Design the stationary cup that lifts a hub's cam when the axle turns, either way. Zero is the spindle shoulder that takes its thrust; measure outboard.

- Spindle: 38.7 mm across, ending at 4 mm, where a washer follows. Four keyways at 90°, 31.5° wide with radial flanks, 34.7 mm over the floors.
- Cam: three lobes at 120°, 5 mm wide, 2.5 mm nose radius, out to 32.5 mm radius; inboard of 30 mm radius they run on the brake. Noses rest at 10.5 mm and must be lifted to 15.5 mm. The cam has 12° of total play on its axle.
- Inside: a brake with a 59.4 mm flange at 6.6 to 8.1 mm, kept in by a 60 mm-bore snap ring from 8.4 mm. Friction plates fill 4 to 6.6 mm; one has three keys, 5.4 mm wide, out to 31 mm radius. Three brake lugs, from 23 to 25 mm radius, turn at 4.2 mm.
- Outside: a housing with a 70 mm bore turns round it.

Thrust is up to 145 N. 30,000 a year.

Fifteen grooves in the rim would be slow to mill, so the cup is pressed and sintered steel, hardened. The snap ring's groove is an undercut, so it is turned afterwards.

The grooves have 50° flanks and are 5.1 mm deep. A lobe climbs 5 mm in 5.8 mm of travel, 3.1 mm up the flank and 2.7 mm over its rounded edge. That is about 11° of turn, which lies within the cam's 12° of play. At a friction coefficient of 0.1 this takes 145 N x tan(50° + 5.7°) x 31 mm = 6.6 Nm. Fifteen is a multiple of three, so all the lobes seat together.

The outside is 68 mm, 1 mm clear of the housing, and the 60 mm bore leaves a 4 mm wall. Three shallow keyways hold the friction plate.

The 4 mm floor matches the spindle's length. Its four tabs are 31° wide and reach in to 35 mm diameter; a notch beside each flank lets it bear without a corner radius. At 6.6 Nm they see about 12 MPa. A channel 1 mm deep in the floor clears the brake's lugs.

The model, in FreeCAD:

```python
"""Fixed cam, standing on its grooved rim: the spindle shoulder is at Z = 15.5, and outboard is -Z.

CAM_Z, CUP_TOP and the heights worked out from them count from the hub's outboard end, with the shoulder at 69.5.
"""

import FreeCAD as App
import Part
from FreeCAD import Vector
from math import cos, radians, sin, sqrt, tan

RING_T = 1.5
BRAKE_GROOVE_D = 61.5  # groove for the snap ring in the 60 bore
GROOVE_PLAY = 0.1
CUP_TOP, CUP_D, CUP_FLAT_D, CUP_ROUND, CUP_ROUND_H, CUP_FLOOR = 69.5, 68, 57.5, 12, 5, 4
OPENING_D, TABS, TAB_AT, TAB_D, TAB_ANGLE, NOTCH_APEX, NOTCH_ANGLE, NOTCH_R = 39, 4, 48, 35, 31, 23, 29, 1.3
CUP_BORE, KEYS, KEY_D, KEY_W, RELIEF_H = 60, 3, 62.6, 6, 1
VEES = 15
STROKE = 6
LIFT_OFF = 1
VEE_ANGLE = 50
VEE_R = 2.3
VEE_EDGE = 1
CAM_Z = 49
CAM_T = 3.5
CAM_LOBE_H = 6.5
CAM_NOSE = 2.5
BRAKE_BORE = 50
BRAKE_FLANGE_T = 1.5
LUG_BORE = 46
BRONZE_T = 1
STEEL_T = 0.6
RUN_PLAY = 0.3
NOSE_Z = CAM_Z + CAM_T + CAM_LOBE_H
VEE_Z = NOSE_Z + CAM_NOSE * (1 / cos(radians(VEE_ANGLE)) - 1)
CREST_Z = NOSE_Z - STROKE
CUP_Z = CREST_Z + LIFT_OFF
CUP_H = CUP_TOP - CUP_Z
BRAKE_TOP = CUP_TOP - CUP_FLOOR - 2 * BRONZE_T - STEEL_T
CUP_VEE_W = 2 * (VEE_Z - CUP_Z) / tan(radians(VEE_ANGLE))
BRAKE_RING_Z = BRAKE_TOP - BRAKE_FLANGE_T - RUN_PLAY - RING_T

ORIGIN = Vector(0, 0, 0)
Z_AXIS = Vector(0, 0, 1)


def polar(r, angle):
    return Vector(r * cos(radians(angle)), r * sin(radians(angle)), 0)


def slope(angle):
    return tan(radians(angle))


def polar_copies(body, count, start=0):
    """Copies of a body, evenly spaced about the Z axis."""
    return [body.rotated(ORIGIN, Z_AXIS, start + 360 / count * i) for i in range(count)]


def sector(r, angle, height):
    return Part.makeCylinder(r, height, ORIGIN, Z_AXIS, angle).rotated(ORIGIN, Z_AXIS, -angle / 2)


def polygon_face(corners):
    return Part.Face(Part.makePolygon([*corners, corners[0]]))


def round_corners(prism, along, corners, r):
    """Fillet the lengthwise edges of a prism that start at the given corners."""
    middles = [corner + along * 0.5 for corner in corners]
    edges = [
        edge
        for edge in prism.Edges
        if any(edge.CenterOfMass.distanceToPoint(middle) < 1e-4 for middle in middles)
    ]
    return prism.makeFillet(r, edges)


def cam_track(prism, width, count):
    """Evenly spaced radial prisms of one profile, each begun just clear of its neighbours."""
    start = width / 2 / slope(180 / count) + 1
    return polar_copies(prism.translated(Vector(start, 0, 0)), count)


def spindle_opening():
    tabs = polar_copies(sector(OPENING_D, TAB_ANGLE, CUP_H), TABS, TAB_AT)
    corners = [
        polar(TAB_D / 2, TAB_ANGLE / 2),
        polar(NOTCH_APEX, TAB_ANGLE / 2),
        polar(OPENING_D / 2, NOTCH_ANGLE),
    ]
    up = Vector(0, 0, CUP_H)
    notch = round_corners(polygon_face(corners).extrude(up), up, [corners[1]], NOTCH_R)
    mirrored = notch.mirror(ORIGIN, Vector(0, 1, 0))
    notches = polar_copies(notch, TABS, TAB_AT) + polar_copies(mirrored, TABS, TAB_AT)
    return (
        Part.makeCylinder(OPENING_D / 2, CUP_H)
        .cut(tabs)
        .fuse([Part.makeCylinder(TAB_D / 2, CUP_H), *notches])
        .removeSplitter()
    )


def cup_pocket():
    depth = CUP_H - CUP_FLOOR
    key = Part.makeBox(KEY_W, KEY_W, depth, Vector((CUP_BORE - KEY_W) / 2, -KEY_W / 2, 0))
    return (
        Part.makeCylinder(CUP_BORE / 2, depth)
        .fuse(polar_copies(key, KEYS))
        .common(Part.makeCylinder(KEY_D / 2, depth))
        .removeSplitter()
    )


def cup_grooves():
    width = CUP_VEE_W + VEE_EDGE
    right = Vector(0, CUP_VEE_W / 2, 0)
    apex = Vector(0, 0, VEE_Z - CUP_Z)
    left = Vector(0, -CUP_VEE_W / 2, 0)
    along = Vector(CUP_D / 2, 0, 0)
    vee = polygon_face([
        Vector(0, -width / 2, -1),
        Vector(0, width / 2, -1),
        Vector(0, width / 2, 0),
        right,
        apex,
        left,
        Vector(0, -width / 2, 0),
    ]).extrude(along)
    vee = round_corners(vee, along, [left, right], VEE_EDGE)
    vee = round_corners(vee, along, [apex], VEE_R)
    return cam_track(vee, width, VEES)


def cup_relief():
    """The channel in the cup's floor in which the inner brake's lugs run."""
    middle = (LUG_BORE + BRAKE_BORE) / 4
    bottom = (BRAKE_BORE - LUG_BORE) / 4 + RELIEF_H
    top = bottom - 2 * RELIEF_H / slope(80)
    floor = CUP_H - CUP_FLOOR
    return polygon_face([
        Vector(middle - bottom, 0, floor - RELIEF_H),
        Vector(middle + bottom, 0, floor - RELIEF_H),
        Vector(middle + top, 0, floor + RELIEF_H),
        Vector(middle - top, 0, floor + RELIEF_H),
    ]).revolve(ORIGIN, Z_AXIS, 360)


def cup_blank():
    flat_end = Vector(CUP_FLAT_D / 2, 0, CUP_H)
    round_end = Vector(CUP_D / 2, 0, CUP_H - CUP_ROUND_H)
    chord = round_end - flat_end
    sagitta = CUP_ROUND - sqrt(CUP_ROUND**2 - (chord.Length / 2) ** 2)
    outward = Vector(-chord.z, 0, chord.x).normalize()
    crown = Part.Arc(flat_end, (flat_end + round_end) * 0.5 + outward * sagitta, round_end)
    sides = Part.makePolygon([
        round_end,
        Vector(CUP_D / 2, 0, 0),
        ORIGIN,
        Vector(0, 0, CUP_H),
        flat_end,
    ])
    return Part.Face(Part.Wire([crown.toShape(), *sides.Edges])).revolve(ORIGIN, Z_AXIS, 360)


cup = (
    cup_blank()
    .cut(cup_pocket())
    .cut(spindle_opening())
    .cut(cup_grooves())
    .cut(cup_relief())
)
ring_groove = Part.makeCylinder(
    BRAKE_GROOVE_D / 2, RING_T + GROOVE_PLAY, Vector(0, 0, BRAKE_RING_Z - CUP_Z)
)

result = cup.cut(ring_groove).removeSplitter()
Part.show(result)
```
